All positions are from the barrel's end face, minus toward the incoming cable.

- The part carries a fibre socket and closes the barrel of a laser module.
- Barrel: 66 mm outside, 44 mm bore, with an O-ring seat 1.15 mm deep at its mouth; four M4 screws on a 58 mm circle with 9 mm washers.
- Socket: a 42.48 mm collar from -16.5 to -13.5; a shoulder at -2; a 20.98 mm pilot from -2 to +1; an O-ring up to +3.1; then an external M20 x 1 thread to +8. Contacts between collar and shoulder reach 20.25 mm from the axis.
- A stop with a 26.2 mm bore, 2 mm deep, starts at +6.5. Purge air must not pass freely between it and this part.
- A rubber boot grips the outside: 47.7 mm bore unstretched, with a 46.5 mm bead from -24.4 to -23.
- Cable loads at -52: 150 N pull, 50 N sideways.
- Dusty welding cell; 500 a year.

The socket must stay coaxial with the barrel, so every fit belongs to one turned piece. It is aluminium 6061, turned in two chuckings and drilled.

A 43.98 mm spigot centres it in the barrel. The socket bears at two places, in a 42.5 mm bore at its collar and a 21 mm bore at its tail, and screws tight against the shoulder. That spacing takes the side load. The moment of 50 × 46 = 2,300 N mm at the flange's outer face gives about 0.5 N/mm² in the 48.5 mm neck.

The neck's wall is 3 mm, and 2.4 mm under the boot's groove, which is 3 mm wide and 0.6 mm deep. A 26 mm hub enters the stop by 1.5 mm with 0.1 mm around it, so the air takes its intended path.

The flange is 66 mm across and 6 mm thick. The washers clear the neck by only 0.25 mm and overhang the rim by 0.5 mm. So the fillet at the neck's root is 0.1 mm at most: one of 0.3 mm would reach 0.05 mm under them, and further if they shift on their screws. At 0.1 mm it leaves them 0.15 mm, which is their nominal play on the screws.

CAD program (CadQuery, mm):

```python
"""Neck flange. z = 0 is its outer face, 6 mm before the barrel's end face; z grows into the barrel."""

import cadquery as cq

EDGE = 0.3  # broken edges
LEAD = 0.5  # lead-in chamfers
PILOT_PLAY = 0.02  # of the spigot in the barrel, and of the socket in this part's two bores; all three bores are H6
BARREL_D = 66
SEAM_EDGE = 0.15
SPIGOT_D = 44
FLANGE_T, NECK_D = 6, 48.5
NECK_ROOT_R = 0.1  # at most, or washers that shift on their screws ride up on it
BOLT_CIRCLE, BOLTS, BOLT_START, BOLT_HOLE_D = 58, 4, 45, 4.5
NECK_L, NECK_BORE_D, NECK_FLOOR_AT = 21, 42.5, 4
BOOT_GROOVE_D, BOOT_GROOVE_AT, BOOT_GROOVE_W = 47.3, -19, 3
SPIGOT_L, HUB_D, HUB_END_AT = 5.5, 26, 14
PILOT_D = 21
PILOT_END_AT = 9.2
TAIL_THREAD_D = 20


def step(d, z0, z1):
    """A turned diameter between two planes."""
    return cq.Workplane("XY", origin=(0, 0, z0)).circle(d / 2).extrude(z1 - z0)


def ring_groove(d, outer_d, z, width):
    """The ring to cut for a groove between two diameters."""
    return cq.Workplane("XY", origin=(0, 0, z)).circle(outer_d / 2).circle(d / 2).extrude(width)


def rims(body, *places):
    """The circular edges at (diameter, z)."""
    return body.edges("%CIRCLE").filter(
        lambda e: any(abs(e.radius() - d / 2) < 1e-4 and abs(e.Center().z - z) < 1e-4 for d, z in places)
    )


spigot_d, spigot_end = SPIGOT_D - PILOT_PLAY, FLANGE_T + SPIGOT_L
flange = (
    step(BARREL_D, 0, FLANGE_T)
    .union(step(NECK_D, -NECK_L, 0))
    .union(step(spigot_d, FLANGE_T, spigot_end))
    .union(step(HUB_D, spigot_end, HUB_END_AT))
    .cut(step(NECK_BORE_D, -NECK_L, NECK_FLOOR_AT))
    .cut(step(PILOT_D, NECK_FLOOR_AT, PILOT_END_AT))
    .cut(step(TAIL_THREAD_D, PILOT_END_AT, HUB_END_AT))
    .cut(ring_groove(BOOT_GROOVE_D, NECK_D, BOOT_GROOVE_AT, BOOT_GROOVE_W))
)
flange = rims(flange, (BARREL_D, FLANGE_T)).chamfer(SEAM_EDGE)
flange = rims(flange, (BARREL_D, 0), (HUB_D, HUB_END_AT), (NECK_BORE_D, -NECK_L)).chamfer(EDGE)
flange = rims(flange, (spigot_d, spigot_end), (PILOT_D, NECK_FLOOR_AT)).chamfer(LEAD)
flange = rims(flange, (NECK_D, -NECK_L)).chamfer(2 * LEAD)
flange = rims(flange, (NECK_D, 0)).fillet(NECK_ROOT_R)

bolt_holes = (
    cq.Workplane("XY")
    .polarArray(BOLT_CIRCLE / 2, BOLT_START, 360, BOLTS)
    .circle(BOLT_HOLE_D / 2)
    .extrude(FLANGE_T)
)

result = flange.cut(bolt_holes)
```
